- Shows the oil level on a white dial, read through glass. Datum: the shaft's axis.
- Shaft end: 5.96 mm across with two flats 4 mm apart, 0.8 mm high, standing on a shoulder; clamped by an M3 washer, 7 mm across, and a cap nut.
- Dial: 1 mm below the shoulder. Its division marks run from 35 to 40 mm radius and must stay visible.
- Glass: 8.3 mm above the shoulder.
- The fitter needs about a degree of adjustment at the zero mark.
- The shaft is held by a soft drive of about 12 N mm per degree, so the pointer's own weight must not shift the reading.
- 3,000 a year.

A flat blade is enough, so the pointer is laser-cut from 1 mm aluminium and painted black against the white dial. At 1 mm it stands above the 0.8 mm key, and the nut clamps it firmly.

The tip ends at 35 mm, exactly where the marks begin, and is 1.6 mm wide so it points without hiding them. A forked tail, its points rounded, reaches about 12 mm the other way and tells the eye which end is which.

The unbalanced weight is only about 0.05 N mm, far too little to move a drive of 12 N mm per degree, so no counterweight is needed.

The hub is a 10 mm eye. Its hole is about 0.1 mm larger than the key both ways, which lets the pointer turn about 1.3° each way before the nut is tightened.

The part in CadQuery (millimetres):

```python
"""Pointer."""

import cadquery as cq

POINTER_T = 1
POINTER_L = 35
TIP_W = 1.6
TAIL_L = 14
TAIL_W = 10.5
FORK_L = 7.5
EYE_D = 10
KEY_AF = 4
EYE_PLAY = 0.1
BORE = 6


pointer = (
    cq.Workplane("XY")
    .polyline([
        (POINTER_L, -TIP_W / 2),
        (POINTER_L, TIP_W / 2),
        (-TAIL_L, TAIL_W / 2),
        (-FORK_L, 0),
        (-TAIL_L, -TAIL_W / 2),
    ])
    .close()
    .extrude(POINTER_T)
)
pointer = pointer.edges(cq.selectors.NearestToPointSelector((-FORK_L, 0, POINTER_T / 2))).fillet(0.5)
pointer = pointer.edges("|Z and <X").fillet(0.8)
pointer = pointer.edges("|Z and >X").fillet(0.6)

eye = cq.Workplane("XY").circle(EYE_D / 2).extrude(POINTER_T)

bore = (
    cq.Workplane("XY")
    .circle((BORE + EYE_PLAY) / 2)
    .extrude(POINTER_T)
    .intersect(cq.Workplane("XY").rect(EYE_D, KEY_AF + EYE_PLAY).extrude(POINTER_T))
)

result = pointer.union(eye).cut(bore)
```
